This folding blade belongs to a two-bladed drone propeller that turns clockwise seen from above. Distances in mm from its fold pivot.
- The shaft lies 19 inboard. The next rotor's shaft is 778 from this one, and the discs must not meet.
- Pivot: a steel bush, 7.97 across, standing upright. Hub and clamp plate leave 8 of height for the blade's root, between a shim and a spring, both 14 across.
- Folded, the blade's inner edge comes to rest against a post, 8 across, 19 to the side of the shaft.
- Full speed is 4,150 rpm: 34 N of lift per blade, and an outward pull of 1,260 N at the pivot. Forward flight bends the root once a turn.
- Blades are paired by weight, so copies must match closely.
- Rain, salt, sun; 400 a year.

Matching copies, a twisted shape and 400 a year call for a mould. I choose nylon with 30% glass for strength and stiffness.

The blade reaches 311 mm from the pivot, a 330 mm radius, which leaves 118 mm between discs. The chord is widest, 56 mm, at 105 mm out. Pitch falls from 17° to 8° at the tip, where the air is faster, and thickness falls from about 4 to 1.2 mm.

The eye is 17 mm across and 8 mm thick, with an 8.2 mm bore that turns freely on the bush. Beside the bore at least 8.8 × 6 = 53 mm² remains, so the pull gives 24 MPa on average. At the bore's edge it peaks at about three times that, some 70 MPa, and this nylon breaks near 100 MPa when wet. That margin is thin: before any blade flies, soaked samples must bear twice the pull, 2,520 N, on their bush. That would bring the edge to some 140 MPa, so they hold only if the wet nylon yields there and spreads the load. If one splits, the blade needs a stronger plastic: polyarylamide with 50% glass bears over 200 MPa even when wet. It is a fifth heavier, which raises the pull as much, so at twice the pull its edge would see some 170 MPa. A small flat on the eye takes the gate.

Bending comes back every turn, so the neck has no step. It is a solid rounded bar that thins to 4.5 mm and runs into the aerofoil. The eye's faces are bevelled down to meet it.

CAD program (CadQuery, mm):

```python
"""Blade CW."""

import math
import cadquery as cq

BLADE_ROOT_W = 17
BLADE_ROOT_T = 8
BUSH_D = 8
BLADE_BACK, BLADE_RIM_T, BLADE_BEVEL = -8.2, 6, 35  # the eye has a flat for the gate, and is bevelled down to the neck's thickness
BLADE_HOLE = BUSH_D + 0.2
BLADE_NECK = [(0, 8.2, -8.2, 6.4, 0, 0), (8, 8.2, -8.2, BLADE_RIM_T + 0.2, 0, 0), (24, BLADE_ROOT_W / 2, -BLADE_ROOT_W / 2, 4.5, 0, 0)]  # solid, and tapered from the eye into the aerofoil
BLADE_ROWS = [*BLADE_NECK, (35, 10, -11, 4.4, 0.3, 6), (52, 15, -21, 4.2, 1, 15), (75, 20, -32, 4.1, 2.2, 17), (105, 21, -33, 3.9, 3.8, 15), (140, 19, -31, 3.5, 5.4, 13), (180, 16, -28, 3.1, 6.6, 11.5),
              (220, 13, -24, 2.6, 7, 10), (255, 9.5, -21, 2.2, 6.6, 9), (282, 5, -19, 1.8, 5.6, 8.5), (300, -1, -18, 1.5, 4.2, 8), (311, -10, -17, 1.2, 2.8, 8)]  # x, leading y, trailing y, thickness, rise, pitch angle


def sind(a):
    return math.sin(math.radians(a))


def cosd(a):
    return math.cos(math.radians(a))


def tand(a):
    return math.tan(math.radians(a))


def aerofoil(row, side):
    """The upper (1) or lower (-1) curve of a blade's section, from leading to trailing edge. The unpitched neck is a rounded bar."""
    x, lead, trail, thick, rise, pitch = row
    shaped, spots = min(pitch / 8, 1), []
    for k in range(11):
        u = (1 - cosd(18 * k)) / 2
        y = lead + (trail - lead) * u
        camber = (lead - trail) * 0.14 * u * (1 - u) * shaped
        depth = 0.55 + (thick / 2 - 0.55) * sind(18 * k) ** (0.25 + 0.5 * shaped) * (1 + (0.12 - 0.4 * u) * shaped) if 0 < k < 10 else 0
        spots.append(cq.Vector(x, y, rise + (y - (lead + trail) / 2) * tand(pitch) + camber + side * depth))
    return cq.Edge.makeSpline(spots, parameters=list(range(11)))


def blade_root():
    rim_z, top_z = BLADE_RIM_T / 2, BLADE_ROOT_T / 2
    rim_r = BLADE_ROOT_W / 2 - rim_z * tand(1.5)
    top_r = rim_r - (top_z - rim_z) / tand(BLADE_BEVEL)
    root = (
        cq.Workplane("XZ")
        .polyline([(0, -top_z), (top_r, -top_z), (rim_r, -rim_z), (BLADE_ROOT_W / 2, 0), (rim_r, rim_z), (top_r, top_z), (0, top_z)])
        .close()
        .revolve(360, (0, 0), (0, 1))
    )
    back = cq.Workplane("YZ").workplane(offset=BLADE_BACK).rect(2 * BLADE_ROOT_W, 2 * BLADE_ROOT_T).extrude(-BLADE_ROOT_W)
    return root.cut(back)


def make_blade_ccw():
    sections = [cq.Wire.assembleEdges([aerofoil(row, 1), aerofoil(row, -1)]) for row in BLADE_ROWS]
    bore = cq.Workplane("XY").circle(BLADE_HOLE / 2).extrude(BLADE_ROOT_T / 2, both=True)
    return cq.Workplane(obj=cq.Solid.makeLoft(sections)).union(blade_root()).cut(bore)


result = make_blade_ccw().mirror("XZ")
```
